The front of a robot's cast pedestal is open, and a motor hangs behind it. Design the cover that keeps hands and swarf away from that motor and survives being leaned on or kicked. Heights are from the floor, widths from the middle. The opening is 110 mm wide and runs from 18 to 208 mm up, between two flat posts that reach out to about 80 mm each side. Four M5 threads, 10.5 mm deep, sit in the posts at 64.5 mm each side, at heights of 64 and 176 mm. It need not seal: slots of up to 20 mm at top and bottom are welcome, since the motor gives off heat. Indoor use, 300 a year.

A flat sheet over the opening would be simplest, but it gives when someone leans on it. I fold 1.5 mm DC01 into a low pyramid instead: a 50 × 96 mm middle with four walls sloping at 55°, standing 45.5 mm proud of the posts. The slopes stiffen the sheet without a rib or a weld. Laser and press brake need no special tool, which suits 300 a year.

The two long walls end in flat feet that lie on the posts. Between the feet are four bends, and their errors add up across the width, so the screw holes are slots open to the outer edge. These take up a cover that comes out narrow. One that comes out wide has only about 0.2 mm a side, and its feet are pressed together by hand until the screws enter; the thin sheet gives that easily. The two short walls have no feet. They stop about 14 mm under the top of the opening and 16 mm above its bottom, which leaves the air slots. The cover is tumbled to take off the burrs, then powder coated.

The model, in CadQuery:

```python
"""Pedestal cover. The origin is the middle of its outer face, 114 mm above the floor; x runs across, y down and z toward the posts."""

import math
import cadquery as cq

CLEAR = {3: 3.4, 4: 4.5, 5: 5.5, 6: 6.6, 8: 9, 10: 11, 16: 18}

COVER_Z, COVER_BOLTS = 114, (64.5, 56)
COVER_BOLT_Z = 120
SHEET_T, BEND_R = 1.5, 1.5
BEND = SHEET_T + BEND_R  # what a square bend takes from an outside size


def plate(points):
    return cq.Workplane("XY").polyline(points).close().extrude(SHEET_T)


def flap_root(at, way):
    return cq.Location((*at, 0), (0, 0, 1), way - 90)


def fold(sheet, place=cq.Location()):
    """Joins a panel, its bends and the panels beyond them."""
    blank, flaps = sheet
    body = cq.Workplane(obj=blank.val().moved(place))
    for at, way, width, angle, panel in flaps:
        root, pivot = place * flap_root(at, way), BEND if angle > 0 else -BEND_R
        bend = (
            cq.Workplane("XZ")
            .center(0, SHEET_T / 2)
            .rect(width, SHEET_T)
            .revolve(abs(angle), (0, pivot - SHEET_T / 2), (math.copysign(1, angle), pivot - SHEET_T / 2))
        )
        turn = cq.Location((0, 0, pivot), (1, 0, 0), angle) * cq.Location((0, 0, -pivot))
        body = body.union(bend.val().moved(root)).union(fold(panel, root * turn))
    return body


def relieved(u, v):
    """A floor whose corners are cut back, so that the bends end clear of each other."""
    return [(u, v - 1), (u - 1, v), (1 - u, v), (-u, v - 1), (-u, 1 - v), (1 - u, -v), (u - 1, -v), (u, 1 - v)]


HOOD_TOP, HOOD_ANGLE, HOOD_DEPTH, HOOD_HALF = (25, 48), 55, 44, 72


def pedestal_cover_sheet():
    sin, cos = math.sin(math.radians(HOOD_ANGLE)), math.cos(math.radians(HOOD_ANGLE))
    slant = (HOOD_DEPTH - (BEND + BEND_R) * (1 - cos)) / sin
    root, spread = HOOD_TOP[0] + (BEND + BEND_R) * sin + slant * cos, slant * cos + 0.8
    half, wide = HOOD_TOP[1] + spread, HOOD_HALF - root

    def wall(base, flaps=()):
        return plate([(-base - 0.8, 0), (base + 0.8, 0), (base + spread, slant), (-base - spread, slant)]), flaps

    def foot(side):
        spots = [(side * (COVER_BOLT_Z - COVER_Z + v), COVER_BOLTS[0] - root) for v in (COVER_BOLTS[1], -COVER_BOLTS[1])]
        notches = (
            cq.Workplane("XY")
            .pushPoints([(u, v + wide / 2) for u, v in spots])
            .slot2D(wide + CLEAR[5], CLEAR[5], 90)
            .extrude(SHEET_T)
        )
        body = (
            plate([(-half, 0), (half, 0), (half, wide), (-half, wide)])
            .edges("|Z and >Y")
            .fillet(1.5)
            .cut(notches)
        )
        return body, ()

    sides = [
        ((s * HOOD_TOP[0], 0), 90 - 90 * s, 2 * HOOD_TOP[1] - 2, HOOD_ANGLE,
         wall(HOOD_TOP[1], [((0, slant), 90, 2 * half, -HOOD_ANGLE, foot(s))]))
        for s in (1, -1)
    ]
    ends = [((0, s * HOOD_TOP[1]), 90 * s, 2 * HOOD_TOP[0] - 2, HOOD_ANGLE, wall(HOOD_TOP[0])) for s in (1, -1)]
    return plate(relieved(*HOOD_TOP)), sides + ends


sheet = pedestal_cover_sheet()

result = fold(sheet)
```
